Design the roof of the battery bay in a toy quadcopter; it guides the sliding pack and props up the rear of the flight board. The datum is midway between the tops of two posts, 35.2 mm apart, that take 1.4 × 4 screws. The pack is 28 mm wide, its top lies 0.2 mm below the post tops, and home it reaches from 22 mm ahead of the datum to 46.2 mm behind, with a bowed rear edge. Ribs in the lower shell end 3.5 mm below the post tops, beside a bay 28.6 mm wide. The upper shell starts 2.9 mm above them, and the gap over the pack at the tail must be closed. A header under the flight board holds the power blades, a row 6.5 mm wide that reaches 5.1 mm into the pack's front; the board is lowered with them once this roof is in. The board's underside is 3.9 mm up and wants support 13 mm to each side, 3.5 mm ahead; pressing its switch puts 2.1 N there. Yearly need: 200,000.

The pack needs a straight channel and the board two firm points, so one flat ABS moulding with 1 mm walls does both.

Skirts hang from the plate's long edges down to the lower shell's ribs and continue the bay's sides at 28.6 mm, 0.3 mm clear of the pack on each side. Two ears reach out to the posts. Two pins, 2 mm thick and 2.9 mm tall, stand on the side rails and take the push of the switch.

At the tail the plate turns up into a wall 0.9 mm thick that follows the pack's bowed end and stops 0.1 mm short of the upper shell. Its lower edge has a 0.6 mm chamfer, so the pack finds its way in.

Three windows, 23.5 mm wide, take out plastic that carries nothing. The first is open in front, where the power blades pass.

The part in FreeCAD (millimetres):

```python
"""Battery tray."""

import math
import FreeCAD as App
import Part
from FreeCAD import Vector

WALL = 1.0
SEAM = 29  # where the two shells meet
SMALL_CLEAR = 1.6
PACK_FRONT = -10
PACK_REAR = 56.8
PACK_BOW = 1.4
MOUTH_CHAMFER = 0.6
BAY_WINDOW = (23.5, 47)
SKIRT_Z = 22.6
BAY_W, TRAY_Z, TRAY_SCREWS = 28.6, 26.1, [(-17.6, 12), (17.6, 12)]
TRAY_WINDOWS = [(PACK_FRONT - 4, 10.5), (14.5, 31.5), (34.5, 51.5)]  # the first is open in front, where the header's blades pass
BOARD_RESTS = {"front": (15.3, -37), "rear": (13, 8.5)}
FLIGHT_BOARD_Z = 30


def inward(points, by):
    """The corners of a closed outline, moved in by so much."""
    ring = list(zip(points[-1:] + points[:-1], points, points[1:] + points[:1]))
    way = math.copysign(1, sum(b[0] * c[1] - c[0] * b[1] for _, b, c in ring))
    moved = []
    for a, b, c in ring:
        m, n = (Vector(p[1] - q[1], q[0] - p[0], 0).normalize() * way for p, q in ((a, b), (b, c)))
        step = (m + n) * (by / (1 + m.dot(n)))
        moved.append((b[0] + step.x, b[1] + step.y))
    return moved


def prism(points, z0, z1, draft=1):
    """A rib or pad with this outline at z0, that narrows toward z1."""
    by, wires = abs(z1 - z0) * math.tan(math.radians(draft)), []
    for z, inset in ((z0, 0), (z1, by)):
        corners = [Vector(x, y, z) for x, y in inward(points, inset)]
        wires.append(Part.makePolygon(corners + corners[:1]))
    return Part.makeLoft(wires, True, True)


def oblong(at, size):
    return [(at[0] + i * size[0] / 2, at[1] + j * size[1] / 2) for i, j in ((1, 1), (-1, 1), (-1, -1), (1, -1))]


def both_sides(half):
    """A closed outline from its half at +x."""
    return list(half) + [(-x, y) for x, y in reversed(half) if x]


def bowed(z, half_width, front, rear, inset=0):
    """An oblong whose rear edge follows the tail."""
    w, r = half_width - inset, 1.5 - inset
    tail = rear + PACK_BOW - inset
    bow_r = (w**2 + PACK_BOW**2) / (2 * PACK_BOW)
    bow_y = tail - bow_r

    # centres of the corner rounds, and the angle where the rear ones meet the bow
    front_y = front + inset + r
    rear_y = bow_y + math.sqrt((bow_r - r) ** 2 - (w - r) ** 2)
    turn = math.atan2(rear_y - bow_y, w - r)

    def corner(y, angles):
        return [Vector(w - r + r * math.cos(a), y + r * math.sin(a), z) for a in angles]

    def other_side(points):
        return [Vector(-p.x, p.y, p.z) for p in reversed(points)]

    f = corner(front_y, (-math.pi / 2, -math.pi / 4, 0))
    b = corner(rear_y, (0, turn / 2, turn))
    f2, b2 = other_side(f), other_side(b)
    curves = [
        Part.LineSegment(f2[2], f[0]),
        Part.Arc(*f),
        Part.LineSegment(f[2], b[0]),
        Part.Arc(*b),
        Part.Arc(b[2], Vector(0, tail, z), b2[0]),
        Part.Arc(*b2),
        Part.LineSegment(b2[2], f2[0]),
        Part.Arc(*f2),
    ]
    return Part.Wire([c.toShape() for c in curves])


def make_battery_tray():
    """The roof of the battery bay. It guides the battery and carries the flight board's rear edge.

    The brief's datum lies at (0, 12, 26.1) here; ahead is -y and up is +z."""
    half, top, end = BAY_W / 2, TRAY_Z + WALL, PACK_REAR + 0.7
    tray = Part.makeLoft([bowed(TRAY_Z, half, 45, end - MOUTH_CHAMFER), bowed(TRAY_Z + MOUTH_CHAMFER, half, 45, end), bowed(SEAM - 0.1, half, 45, end, 0.05)], True, True)
    tray = tray.cut(Part.makeLoft([bowed(top, half + 1, 40, end - 0.9), bowed(SEAM, half + 1, 40, end - 0.85)], True, True))

    (ear_x, ear_y), side = TRAY_SCREWS[1], half + 0.95
    outline = [(side, PACK_FRONT), (side, ear_y - 4), (ear_x + 1.9, ear_y - 1.6), (ear_x + 1.9, ear_y + 1.6), (side, ear_y + 4), (side, PACK_REAR - 4.4)]
    added = [prism(both_sides(outline), TRAY_Z, top, 1)]
    rest_x, rest_y = BOARD_RESTS["rear"]
    rest_h = FLIGHT_BOARD_Z - top
    for s in (1, -1):
        added.append(prism(oblong((s * (half + 0.47), (PACK_FRONT + PACK_REAR - 4.4) / 2), (0.92, PACK_REAR - PACK_FRONT - 4.6)), TRAY_Z, SKIRT_Z, 0.6))
        added.append(Part.makeCone(1, 1 - rest_h * math.tan(math.radians(2)), rest_h, Vector(s * rest_x, rest_y, top)))
    tray = tray.multiFuse(added).removeSplitter()

    holes = []
    for front, rear in TRAY_WINDOWS:
        window = Part.makeBox(BAY_WINDOW[0], rear - front, WALL + 2, Vector(-BAY_WINDOW[0] / 2, front, TRAY_Z - 1))
        upright = [e for e in window.Edges if e.BoundBox.ZLength > WALL + 1]
        holes.append(window.makeFillet(3, upright))
    for x, y in TRAY_SCREWS:
        holes.append(Part.makeCylinder(SMALL_CLEAR / 2, WALL + 2, Vector(x, y, TRAY_Z - 1)))
    for hole in holes:
        tray = tray.cut(hole)
    return tray


result = make_battery_tray()
Part.show(result)
```
